Please design the rear shell of a prosthetic forearm socket, 200 a year, each to its own limb scan. x runs back from the wrist face; angles run round the arm from the back of the hand toward the little finger.

- x 77: butts on the front shell, whose mouth is 3.4 mm thick, over an O-ring of 2.4 mm cord. Six M3 screws come through that shell at x 70, every 60° from 30°.
- x 150 to the rim: carries a stiff inner socket, surface supplied. Its 16 mm opening at x 130, 90°, needs a way out.
- x 163, at −4°, 32°, 148°, 184°: electrodes 27 x 18 x 10 mm in rubber sleeves, their leads leaving at the end toward the hand.
- x 121 at 0° and x 114 at 43°: snap-in hatches 44 x 25 mm, gripping a 4.5 mm wall.
- x 90, 1°: snap-in switch, 10 mm hole, 2.5 mm panel.
- x 118, −38°: 8 mm charge jack; bezel peg 21 mm ahead, cap tether 17 mm behind.

A 150 N pull across the fingers bends the seam with 29 N m. It gets rained on.

Every frame differs, so a mould or a lay-up form would serve once. I laser-sinter it in PA12 straight from the scan, which also gives seats and bosses at any angle.

The wall is 2.5 mm. Behind x 150 it fills out to the inner socket, less 0.1 mm for adhesive, so the two are bonded all round. In front, a spigot 14 mm long and 1.7 mm thick slides into the other shell with 0.15 mm of play, and the two butt on a shoulder. A groove 2 mm wide and 2 mm deep squeezes the O-ring. Pivoting on the far edge, the worst screw takes about 2 x 29,000 / (9 x 33) = 195 N, so each gets a threaded insert in an 8 mm boss. The screw holes open on the dry side of the O-ring, which guards neither them nor the holes under the jack's bezel, and rain would get in there. So the six heads, the bezel and the jack's flange on it are bedded in neutral-cure silicone sealant, the heads afresh each time the seam is opened.

Hatch seats are sunk 1.5 mm, with a 3.5 mm ledge for the gasket round a 38 x 19 mm window. Switch and jack get flat panels 2.5 mm thick, because the arm's surface is curved. Rims 1.4 mm thick back up the electrodes' sleeves, and a tube leads out from the inner socket's opening.

The part in CadQuery (millimetres):

```python
"""Socket frame. X runs from the wrist face toward the hand, so the brief's x is -X here; Y points to the little finger's side and Z out of the back of the hand. The liner is the inner socket."""

import math
import cadquery as cq

LEAD_IN = 0.3
GLUE_GAP = 0.1
WRIST_GAP = 0.5
SOCKET = [(-204, -30, 62, -40, 44, 2.4), (-170, -33, 58, -40, 43, 2.3), (-140, -30, 52, -39, 41, 2.4), (-110, -31, 46, -38, 39, 2.6), (-78, -29, 38, -37, 36, 2.8),
          (-55, -29, 34, -36, 33, 2.6), (-30, -29, 30, -33, 29, 2.4), (-10, -28, 27.5, -29, 27.5, 2.1), (-WRIST_GAP, -26.5, 26.5, -26.5, 26.5, 2)]
FRAME_WALL = 2.5
LINER_WALL = 2
SEAM_X = -77
SEAM_GAP = 2
SEAM_DEPTH = 2
SEAM_WALL, SPIGOT_L, SPIGOT_WALL, SPIGOT_PLAY = 3.4, 14, 1.7, 0.15  # under the groove the shells butt on a shoulder
FRAME_RIM_X, FRAME_RIM_LEAN = -181, 17
SEAM_SCREWS = range(30, 360, 60)  # their holes open on the O-ring's dry side, so the heads are bedded in silicone sealant
LINER = [(-262, -26, 44, -36, 43, 2.6), (-230, -28, 58, -38, 44, 2.5), (-204, -27.4, 59.4, -37.4, 41.4, 2.4), (-180, -30, 56.6, -37.4, 40.6, 2.3),
         (-165, -30, 54.3, -37.1, 39.9, 2.3), (-150, -26.2, 48.8, -34.2, 36.2, 2.3), (-140, -20.5, 42, -29.5, 30.5, 2.2), (-129, -13.5, 34, -23, 24, 2.05),
         (-121, -7.5, 27.5, -17, 18, 2)]
BOND_TO = -150
PULL_TUBE_AT, PULL_TUBE_ANGLE, PULL_TUBE_D, PULL_TUBE_WALL = (-136.5, 22, 0), 63, 16, 1.6
HATCHES = [(-121, 0), (-114, 43)]
HATCH_L = 44
HATCH_W = 25
HATCH_R = 7
HATCH_SUNK = 1.5
HATCH_LEDGE = 3
PLINTH_T = 4.5
PRINT_PLAY = 0.3
ELECTRODES = [(-163, -4), (-163, 32), (-163, 184), (-163, 148)]
ELECTRODE_L, ELECTRODE_W, ELECTRODE_H, ELECTRODE_R = 27, 18, 10, 3
ELECTRODE_PROUD = 1
SLEEVE_FITTED = 1
SLEEVE_SPAN = (-9.6, -2.4)
SURROUND_W, SURROUND_TOP = 2.4, -1.3  # the frame's rim that the sleeve stops under
ELECTRODE_LEAD, LEAD_NOTCH_L, LEAD_NOTCH_W, LEAD_NOTCH_TOP = (ELECTRODE_L / 2, -4, -5.1), 12, 6, -3.6
SWITCH_AT, PORT_AT = (-90, 1), (-118, -38)
SWITCH_HOLE = 10
SWITCH_BEZEL = 13
PORT_NECK = 8
PANEL_T, PANEL_SUNK = 2.5, 0.6  # the flat seats of switch and port
BEZEL_L, BEZEL_R, BEZEL_NOSE_R, BEZEL_T = 21, 8, 6.5, 2
STRAP_L = 17
STRAP_W = 5
STRAP_PEG_D = 2.6
STRAP_BARB = 0.4


def running_total(steps):
    """The sums of the steps so far, from 0."""
    totals = [0]
    for step in steps:
        totals.append(totals[-1] + step)
    return totals


def span_at(places, at):
    """The index of the last of the rising places that is not past a value."""
    return sum(p <= at for p in places) - 1


def half_outline(y0, y1, mid, high, power, count):
    """Points at even steps along half a superellipse, from y1 over the crown to y0."""
    turns = [k * math.pi / 400 for k in range(401)]
    fine = [cq.Vector(0, (y0 + y1) / 2 + (y1 - y0) / 2 * math.copysign(abs(math.cos(t)) ** (2 / power), math.cos(t)),
                      mid + (high * math.sin(t) ** (2 / power) if 0 < k < 400 else 0)) for k, t in enumerate(turns)]
    run = running_total((b - a).Length for a, b in zip(fine, fine[1:]))
    spots = [(span_at(run, s := run[-1] * k / count), s) for k in range(1, count)]
    return [fine[0], *(fine[i] + (fine[i + 1] - fine[i]) * ((s - run[i]) / (run[i + 1] - run[i])) for i, s in spots), fine[-1]]


def half_edge(points, way):
    """A spline through half a section, upright at both ends; way is 1 for the upper half."""
    ends = [cq.Vector(0, 0, way * (points[1] - points[0]).Length), cq.Vector(0, 0, -way * (points[-1] - points[-2]).Length)]
    return cq.Edge.makeSpline(points, tangents=ends, parameters=list(range(len(points))), scale=False)


def eased(rows, places, at):
    """The row at a place, on curves that pass through the given rows and never overshoot them."""
    steps = [b - a for a, b in zip(places, places[1:])]
    rates = [[(v - u) / h for u, v in zip(a, b)] for a, b, h in zip(rows, rows[1:], steps)]
    slopes = [rates[0], *([2 * p * q / (p + q) if p * q > 0 else 0 for p, q in zip(a, b)] for a, b in zip(rates, rates[1:])), rates[-1]]
    k = min(max(span_at(places, at), 0), len(steps) - 1)
    t, h = (at - places[k]) / steps[k], steps[k]
    return [(1 + 2 * t) * (1 - t) ** 2 * a + t * (1 - t) ** 2 * h * p + t * t * (3 - 2 * t) * b + t * t * (t - 1) * h * q
            for a, b, p, q in zip(rows[k], rows[k + 1], slopes[k], slopes[k + 1])]


def row_at(rows, x):
    return tuple(eased(rows, [r[0] for r in rows], x))


def body(rows, wall=0.0, past=1.0, count=24):
    """A smooth solid along X through rows. With wall: the room inside, which runs past the open ends."""
    if wall:
        near = [(rows[max(k - 1, 0)], rows[min(k + 1, len(rows) - 1)]) for k in range(len(rows))]
        rows = [(r[0], *(r[i] + wall * math.hypot(1, (b[i] - a[i]) / (b[0] - a[0])) * (1 if i % 2 else -1) for i in range(1, 5)), r[5]) for r, (a, b) in zip(rows, near)]
        rows[0] = (rows[0][0] - past, *rows[0][1:])
        rows[-1] = (rows[-1][0] + past, *rows[-1][1:])
    run = running_total(math.hypot(b[0] - a[0], max(abs(v - u) for u, v in zip(a[1:5], b[1:5]))) for a, b in zip(rows, rows[1:]))
    sections = []
    for k in range(count):
        x, y0, y1, z0, z1, n = eased(rows, run, run[-1] * k / (count - 1))
        sections.append(cq.Wire.assembleEdges(
            [half_edge([p + cq.Vector(x, 0, 0) for p in half_outline(y0, y1, (z0 + z1) / 2, way * (z1 - z0) / 2, n, 12)], way) for way in (1, -1)]))
    return cq.Workplane(obj=cq.Solid.makeLoft(sections))


def polar(radius, angle):
    return cq.Vector(radius * math.cos(math.radians(angle)), radius * math.sin(math.radians(angle)), 0)


def place(tool, *seats):
    """Copies of a tool, one at each seat."""
    return cq.Workplane().newObject([tool.val().moved(seat) for seat in seats])


def disc(radius, height, z=0.0):
    """A cylinder from z, downward if the height is negative."""
    return cq.Workplane(origin=(0, 0, z)).circle(radius).extrude(height)


def rounded_block(length, width, radius, height, z=0.0):
    return cq.Workplane(origin=(0, 0, z)).rect(length, width).extrude(height).edges("|Z").fillet(radius)


def bore(d, depth, lead=LEAD_IN):
    """A hole down from the origin, with a lead-in chamfer."""
    profile = [(0, 0), (d / 2 + lead, 0), (d / 2, -lead), (d / 2, -depth), (0, -depth)]
    return cq.Workplane("XZ").polyline(profile).close().revolve(360, (0, 0, 0), (0, 1, 0))


def socket_length(wall, start, end):
    return body(SOCKET, wall).intersect(cq.Workplane("YZ", origin=(start, 0, 0)).rect(300, 300).extrude(end - start))


def surface_point(rows, x, angle):
    _, y0, y1, z0, z1, n = row_at(rows, x)
    way = polar(1, angle)
    reach = (abs(2 * way.y / (y1 - y0)) ** n + abs(2 * way.x / (z1 - z0)) ** n) ** (-1 / n)
    return cq.Vector(x, (y0 + y1) / 2 + reach * way.y, (z0 + z1) / 2 + reach * way.x)


def on_socket(x, angle):
    """The place on the socket's outside: Z points out of it, and X toward the hand."""
    along, around = (surface_point(SOCKET, x + dx, angle + da) - surface_point(SOCKET, x - dx, angle - da) for dx, da in ((5, 0), (0, 5)))
    return cq.Location(cq.Plane(surface_point(SOCKET, x, angle), along, along.cross(around)))


def on_liner(x, angle, length):
    """Likewise on the liner, in the middle of a chord of this length."""
    rear, front = (surface_point(LINER, x + side * length / 2, angle) for side in (-1, 1))
    around = surface_point(LINER, x, angle + 5) - surface_point(LINER, x, angle - 5)
    return cq.Location(cq.Plane((rear + front) * 0.5, front - rear, (front - rear).cross(around)))


HATCH_SEATS = [on_socket(*at) * cq.Location((0, 0, -HATCH_SUNK)) for at in HATCHES]
ELECTRODE_SEATS = [on_liner(*at, ELECTRODE_L) * cq.Location((0, 0, ELECTRODE_H - LINER_WALL - ELECTRODE_PROUD)) for at in ELECTRODES]
PULL_TUBE = cq.Location(cq.Plane(cq.Vector(*PULL_TUBE_AT), cq.Vector(0, 0, 1), polar(1, PULL_TUBE_ANGLE)))
SWITCH_SEAT, PORT_SEAT = (on_socket(*at) * cq.Location((0, 0, -PANEL_SUNK)) for at in (SWITCH_AT, PORT_AT))
SEAM_SEATS = [on_socket(SEAM_X + SPIGOT_L / 2, angle) * cq.Location((0, 0, -0.3)) for angle in SEAM_SCREWS]
INSERT_SUNK, INSERT_D, INSERT_L = SEAM_WALL + 0.1, 4, 4


def panel(shell, seat, d):
    """A round flat of even thickness in the socket's wall."""
    return (
        shell.union(place(disc(d / 2 + 1, -PANEL_T), seat))
        .cut(place(disc(d / 2, 5), seat))
        .cut(place(disc(d / 2, -3, -PANEL_T), seat))
    )


def bezel_outline(grown=0.0):
    lean = math.acos((BEZEL_R - BEZEL_NOSE_R) / BEZEL_L)
    x, y = math.cos(lean), math.sin(lean)
    r, nose = BEZEL_R + grown, BEZEL_NOSE_R + grown
    return (
        cq.Workplane()
        .moveTo(r * x, -r * y)
        .lineTo(BEZEL_L + nose * x, -nose * y)
        .threePointArc((BEZEL_L + nose, 0), (BEZEL_L + nose * x, nose * y))
        .lineTo(r * x, r * y)
        .threePointArc((-r, 0), (r * x, -r * y))
        .close()
    )


def round_electrodes(grown, top):
    """A prism round each electrode, from inside the liner to a height."""
    prism = rounded_block(ELECTRODE_L + 2 * grown, ELECTRODE_W + 2 * grown, ELECTRODE_R + grown, -ELECTRODE_H - 2 - top, top)
    return place(prism, *ELECTRODE_SEATS)


window = (HATCH_L - 2 * HATCH_LEDGE, HATCH_W - 2 * HATCH_LEDGE, HATCH_R - HATCH_LEDGE)
groove = SEAM_X - SEAM_GAP
hollow = socket_length(FRAME_WALL, BOND_TO, groove - 2).cut(place(disc(PULL_TUBE_D / 2 + PULL_TUBE_WALL, 50), PULL_TUBE))
rim = cq.Plane(cq.Vector(FRAME_RIM_X, 0, 0), cq.Vector(0, 0, 1), polar(1, FRAME_RIM_LEAN))
frame = (
    socket_length(0.0, SOCKET[0][0] - 1, groove)
    .cut(hollow)
    .union(socket_length(SEAM_DEPTH, groove - 1, SEAM_X))
    .union(socket_length(SEAM_WALL + SPIGOT_PLAY, SEAM_X - 1, SEAM_X + SPIGOT_L))
    .cut(socket_length(SEAM_WALL + SPIGOT_PLAY + SPIGOT_WALL, groove - 3, SEAM_X + SPIGOT_L + 1))
    .intersect(cq.Workplane(rim).rect(300, 300).extrude(200))
)

insert_seats = [seat * cq.Location((0, 0, -INSERT_SUNK)) for seat in SEAM_SEATS]
frame = frame.union(place(disc(INSERT_D, -INSERT_L, -1), *insert_seats))
frame = frame.cut(place(disc(INSERT_D / 2, 4 * INSERT_L, -2 * INSERT_L), *insert_seats))

for seat in HATCH_SEATS:
    frame = frame.union(place(rounded_block(HATCH_L + 2, HATCH_W + 2, HATCH_R + 1, -PLINTH_T), seat))
    frame = frame.cut(place(rounded_block(HATCH_L + 1, HATCH_W + 1, HATCH_R + 0.5, 5), seat))
frame = frame.cut(place(rounded_block(*window, -PLINTH_T - 2), *HATCH_SEATS))

lead_notch = cq.Workplane(origin=(*ELECTRODE_LEAD[:2], LEAD_NOTCH_TOP - ELECTRODE_H)).box(
    LEAD_NOTCH_L, LEAD_NOTCH_W, ELECTRODE_H, centered=(False, True, False))
frame = (
    frame.union(round_electrodes(SURROUND_W, SURROUND_TOP))
    .cut(body(LINER, -GLUE_GAP, past=GLUE_GAP, count=36))
    .cut(place(disc(PULL_TUBE_D / 2, 50), PULL_TUBE))
    .cut(round_electrodes(SLEEVE_FITTED, SLEEVE_SPAN[1]))
    .cut(round_electrodes(PRINT_PLAY, ELECTRODE_H))
    .cut(place(lead_notch, *ELECTRODE_SEATS))  # the way of each lead and its plug
)

frame = panel(frame, SWITCH_SEAT, SWITCH_BEZEL + 1)
frame = frame.cut(place(bore(SWITCH_HOLE, 5), SWITCH_SEAT))

# the flat under the charge port's bezel, which is bedded in silicone sealant
frame = frame.union(place(bezel_outline(1).extrude(-PANEL_T), PORT_SEAT))
frame = frame.cut(place(bezel_outline(PRINT_PLAY).extrude(5), PORT_SEAT))
frame = (
    frame.cut(place(bore(PORT_NECK + PRINT_PLAY, 5), PORT_SEAT))
    .cut(place(disc(BEZEL_R, -3, -PANEL_T), PORT_SEAT))
    .cut(place(bore(3 + PRINT_PLAY, 5), PORT_SEAT * cq.Location((BEZEL_L, 0, 0))))
)

strap_seat = PORT_SEAT * cq.Location((-STRAP_L, 0, BEZEL_T))  # a boss for the cap's tether
frame = (
    frame.union(place(disc(STRAP_W / 2 + 1, -BEZEL_T), strap_seat))
    .cut(place(bore(STRAP_PEG_D, PANEL_T), strap_seat))
    .cut(place(disc(STRAP_PEG_D / 2 + 2 * STRAP_BARB, -3, -PANEL_T), strap_seat))
)

result = frame
```
